A folded aluminium channel forms one link of a small robot arm, and its open side needs tying together at two places. The channel's sides are 32 mm apart inside, but may spring 0.3 mm wide or narrow after folding. Each side has a 2.9 mm hole on the tie's axis, and on one side the screw also holds a nylon clip for a hose and a cable, so loads are light. A moving rod passes 3.6 mm from that axis at its closest. The arm is used indoors, in view of students. With two in each arm, 600 are needed a year.

The tie has to set the channel's width, so its length does the work: 32 mm between square ends, against which the screws pull both sides. I cut it from bright stainless bar, which needs no coating, and face the ends on the lathe.

The 2.9 mm holes suit M2.5 screws, so each end is tapped M2.5 to 6 mm deep. A diameter of 4.5 mm leaves 1 mm of wall outside the thread and gives the end a shoulder wider than the hole. It also keeps 1.4 mm clear of the moving rod. Both ends have a 0.3 mm chamfer so that no burr holds them off the sheet.

The part in FreeCAD (millimetres):

```python
"""Upper post."""

import FreeCAD as App
import Part
from FreeCAD import Vector

LEAD = 0.3
PITCH = {2: 0.4, 2.5: 0.45, 3: 0.5, 4: 0.7}
SHEET = 2.5
UPPER_HALF = 18.5
POST_D, POST_THREAD = 4.5, 6
UPPER_INSIDE = UPPER_HALF - SHEET


def blind_thread(size, depth, position, direction):
    """A tapped hole, with three pitches of tap drill below the thread."""
    thread = Part.makeCylinder(size / 2, depth, position, direction)
    drill = Part.makeCylinder((size - PITCH[size]) / 2, depth + 3 * PITCH[size], position, direction)
    return thread.fuse(drill)


length = 2 * UPPER_INSIDE

bar = Part.makeCylinder(POST_D / 2, length, Vector(0, 0, -length / 2))
bar = bar.makeChamfer(LEAD, [e for e in bar.Edges if isinstance(e.Curve, Part.Circle)])
for end in (1, -1):
    bar = bar.cut(blind_thread(2.5, POST_THREAD, Vector(0, 0, end * length / 2), Vector(0, 0, -end)))

result = bar.removeSplitter()
Part.show(result)
```
